An M8 screw clamps a support pad on to a rover's lifting fork, right through a 40 × 40 mm steel tube with 3 mm walls. This part stands inside the tube round the screw and keeps the tube from being crushed. It has to carry 12 kN of clamping force between the pad on the tube's upper face and a nut on its lower face. The tube will be drilled to suit it and is welded and painted before the pad goes on. Outdoor use. Four go into each rover, twenty a year.

The screw must press on something solid from face to face, so the sleeve is exactly as long as the tube is high, 40 mm, and passes through both walls. If it only stood between the walls, they would still be squeezed on to it.

A 9 mm bore gives the M8 screw 0.5 mm all round. With an outside of 14 mm the wall is 2.5 mm and the area 90 mm², so 12 kN gives 133 MPa, well under the yield of S355. A thicker sleeve would only take a larger hole out of the tube.

That makes it a length of plain tube, sawn square. The steel matches the fork's, so it can be welded in and coated along with it.

The model, in FreeCAD:

```python
"""Pad sleeve."""

import FreeCAD as App
import Part
from FreeCAD import Vector

TUBE = 40
PAD_SLEEVE = (14, 2.5)  # keeps the screws from crushing the tube


def cylinder(d, z0, z1):
    return Part.makeCylinder(d / 2, abs(z1 - z0), Vector(0, 0, min(z0, z1)))


sleeve = cylinder(PAD_SLEEVE[0], -TUBE, 0)
bore = cylinder(PAD_SLEEVE[0] - 2 * PAD_SLEEVE[1], -TUBE, 0)

result = sleeve.cut(bore)
Part.show(result)
```
